Six icons on top of a toy quadcopter are each lit by an LED of their own, and light from one must not reach the next. Design what goes between the LEDs and the icon film.

Heights are from the LED board's top face; the origin in plan is the middle of the icons. The LEDs stand in two columns 8.2 mm apart and three rows 6.8 mm apart. The film's underside is 9.4 mm up at the middle and falls 1.7° toward the tail. The part reaches the film through an opening of 17.2 x 21.4 mm in the shell. Board and shell are screwed together, and their spacing varies by a tenth or two. It stays inside the body, at up to 80 °C. Plan for 100,000 a year.

Any gap at the film or at the board leaks light, and the distance between them varies, so the part has to give. I mould it in black silicone, which is opaque, stands the heat and lets itself be squeezed where the distance comes out short.

It is one block with six wells, one over each LED, on the 8.2 x 6.8 mm grid. The walls are about 0.6 mm at the film, which leaves the icons as much lit area as possible, and a little thicker at the board, so that the pins of the mould pull out upward. The outside is 17.0 x 21.0 mm at the foot and slips through the opening with 0.1 mm to spare at the sides and 0.2 at the ends. The top is sloped by 1.7° to lie flat under the film.

The block is 9.7 mm high at the middle, 0.3 mm more than the distance it fills. A block of just 9.4 mm would have nothing to squeeze: where the distance comes out long, a gap of up to 0.2 mm would open and light would reach the next icon. With the distance out by up to 0.2 mm either way, the taller block is still 0.1 to 0.5 mm higher than the room it gets.

It then pushes on the film, which is only glued round its edge, and on the board, whose end under the block reaches 27 mm past its last screw. So the silicone must be soft, about 20 Shore A (0.7 MPa): its 84 mm² of wall, squeezed by 0.5 mm in 9.7, push with about 3 N. At 50 Shore A it would be about 11 N, which bends the board away from the block. First samples must show that no light passes at the nose end, where the board gives way most, and that the film's glue holds at 80 °C.

The model, in FreeCAD:

```python
"""Light baffle. Six light wells between the LED board (SWITCH) and the icon film (PANEL).
The origin is the aircraft's: the middle of the icons is at x = 0, y = -29.5, the board's top face at z = 39.7, and +y points to the tail."""

import math
import FreeCAD as App
import Part
from FreeCAD import Vector

PANEL_T = 0.5
PANEL_Y = -29.5
PANEL_Z = 49.6
PANEL_SLOPE = -1.7
SWITCH_Z = 38.9
SWITCH_T = 0.8
SQUEEZE = 0.3  # the block is moulded so much higher than the room between board and film
ICON_PITCH = (8.2, 6.8)
PANEL_PLANE = App.Placement(Vector(0, PANEL_Y, PANEL_Z), App.Rotation(Vector(1, 0, 0), PANEL_SLOPE))


def outline(x0, x1, y0, y1, z, r):
    """A rectangle at height z with its corners rounded by r."""
    centres = [(x1 - r, y1 - r), (x0 + r, y1 - r), (x0 + r, y0 + r), (x1 - r, y0 + r)]
    arcs = [Part.makeCircle(r, Vector(x, y, z), Vector(0, 0, 1), 90 * i, 90 * (i + 1)) for i, (x, y) in enumerate(centres)]
    edges = []
    for i, arc in enumerate(arcs):
        following = arcs[(i + 1) % 4]
        edges += [arc, Part.makeLine(arc.Vertexes[-1].Point, following.Vertexes[0].Point)]
    return Part.Wire(edges)


def slab(x0, x1, y0, y1, z0, z1, taper, r):
    """A block of this outline at z0, which narrows by taper on its way to z1; r rounds its upright edges."""
    d = abs(z1 - z0) * math.tan(math.radians(taper))
    start = outline(x0, x1, y0, y1, z0, r)
    end = outline(x0 + d, x1 - d, y0 + d, y1 - d, z1, r - d)
    return Part.makeLoft([start, end], True, True)


ICONS = [(i * ICON_PITCH[0] / 2, PANEL_Y + j * ICON_PITCH[1]) for i in (-1, 1) for j in (-1, 0, 1)]

(w, l), web, foot = ICON_PITCH, 0.6, SWITCH_Z + SWITCH_T
baffle = slab(-w - web / 2, w + web / 2, PANEL_Y - 1.5 * l - web / 2, PANEL_Y + 1.5 * l + web / 2, foot, 51, 0.3, 1)
for x, y in ICONS:
    baffle = baffle.cut(slab(x - (w - web) / 2, x + (w - web) / 2, y - (l - web) / 2, y + (l - web) / 2, 51, foot - 1, 0.6, 0.5))
above = Part.makeBox(40, 40, 10, Vector(-20, -20, SQUEEZE - PANEL_T))
baffle = baffle.cut(above.transformed(PANEL_PLANE.toMatrix()))

result = baffle
Part.show(result)
```
